Unused cable entries in a watertight junction box are closed by this part until a fitter removes it with an 8 mm hexagon key. From the flat plastic sealing face, a 20.3 mm hole goes 1.2 mm deep, followed by a brass M20 x 1.5 thread that ends at 9.6 mm, where the wiring space begins; nothing should project into that space. The sealing face is 31.5 mm across. A silicone washer, 21.5 x 25.5 mm and 1.5 mm thick, goes on that face and needs 20 to 25% squeeze, however hard the fitter turns, up to 3 N m. Temperatures run from -50 to +100 °C in salt air. 200,000 are made a year.

The squeeze must not depend on the fitter's hand, so a step under the head acts as a stop. It is 22 mm across and 1.15 mm high, and holds the 1.5 mm washer at 23%. At 3 N m the thrust is about 750 N; on the 56 mm² of step outside the hole that is 13 MPa.

Glass-filled nylon doesn't corrode, and at this volume injection moulding forms the thread between two splits at no machining cost. The head is 25.5 mm across, to cover the washer, and 4.2 mm high. The shank ends 9.35 mm below the sealing face, just short of the wiring space. Under the step an 18 mm relief gives the thread its run-out.

The socket is 8.1 mm across flats at the bottom, 11 mm deep and drafted 0.6 degrees. It leaves a closed end 3.5 mm thick, or 2.6 mm at the dimple in its middle. The sprue is drilled off in a shallow recess there.

The part in FreeCAD (millimetres):

```python
"""Plug. The origin is under the head; the shank points to -z."""

import FreeCAD as App
import Part
from FreeCAD import Vector
from math import cos, pi, radians, sin, tan

DRAFT, CORE_DRAFT = 1, 0.6
EDGE_R = 0.4
ENTRY_D = 20
PLUG_D, PLUG_FACE_D, PLUG_HEAD, PLUG_EDGE, PLUG_L, PLUG_LEAD = 25.5, 19, 4.2, 1, 10.5, 1.2
KEY_AF, DIMPLE_D, DIMPLE_H, RECESS_D, RECESS_H = 8.1, 3, 0.9, 11, 0.2
SOCKET_DEPTH, SOCKET_R, RELIEF_D, RELIEF_W = 11, 1, 18, 1.2
STOP_D, STOP_H = 22, 1.15  # a step under the head lands on the seat when the washer is squeezed by 23%


def lean(height, angle=DRAFT):
    """How far a face at that angle runs out over that height."""
    return height * tan(radians(angle))


def rounded(before, corner, after, radius):
    """The arc that rounds a corner between its two neighbours."""
    a = (before - corner).normalize()
    b = (after - corner).normalize()
    half = a.getAngle(b) / 2
    reach = radius / tan(half)
    middle = corner + (a + b).normalize() * (radius / sin(half) - radius)
    return Part.Arc(corner + a * reach, middle, corner + b * reach)


def hexagon(flat_r, z):
    """A hexagon at that height, with a corner on +x."""
    corner_r = flat_r / cos(pi / 6)
    points = [Vector(corner_r * cos(i * pi / 3), corner_r * sin(i * pi / 3), z) for i in range(6)]
    return Part.makePolygon(points + points[:1])


r, recess = ENTRY_D / 2, RECESS_H - PLUG_L

relief = Vector(RELIEF_D / 2, 0, -STOP_H - RELIEF_W / 2)
step = Vector(STOP_D / 2, 0, -STOP_H)
rim = Vector(PLUG_D / 2, 0, 0)
edge = Vector(PLUG_D / 2 - lean(PLUG_EDGE), 0, PLUG_EDGE)
face = Vector(PLUG_FACE_D / 2, 0, PLUG_HEAD)
top = Vector(0, 0, PLUG_HEAD)
dimple = Vector(0, 0, recess + DIMPLE_H)

relief_arc = rounded(relief, Vector(RELIEF_D / 2, 0, -STOP_H), step, EDGE_R)
edge_arc = rounded(rim, edge, face, PLUG_EDGE)
face_arc = rounded(edge, face, top, PLUG_EDGE)

section = Part.Wire([
    Part.makePolygon([
        dimple,
        Vector(DIMPLE_D / 2, 0, recess),
        Vector(RECESS_D / 2, 0, recess),
        Vector(RECESS_D / 2, 0, -PLUG_L),
        Vector(r - PLUG_LEAD, 0, -PLUG_L),
        Vector(r, 0, PLUG_LEAD - PLUG_L),
        Vector(r, 0, -STOP_H - RELIEF_W),
        relief,
        relief_arc.StartPoint,
    ]),
    relief_arc.toShape(),
    Part.makePolygon([relief_arc.EndPoint, step, Vector(STOP_D / 2, 0, 0), rim, edge_arc.StartPoint]),
    edge_arc.toShape(),
    Part.makePolygon([edge_arc.EndPoint, face_arc.StartPoint]),
    face_arc.toShape(),
    Part.makePolygon([face_arc.EndPoint, top, dimple]),
])
plug = Part.Face(section).revolve(Vector(0, 0, 0), Vector(0, 0, 1), 360)

floor = PLUG_HEAD - SOCKET_DEPTH
socket = Part.makeLoft([
    hexagon(KEY_AF / 2 + lean(SOCKET_DEPTH, CORE_DRAFT), PLUG_HEAD),
    hexagon(KEY_AF / 2, floor),
], True, True)
plug = plug.cut(socket)
plug = plug.makeFillet(SOCKET_R, [e for e in plug.Edges if abs(e.CenterOfMass.z - floor) < 1e-4])

result = plug
Part.show(result)
```
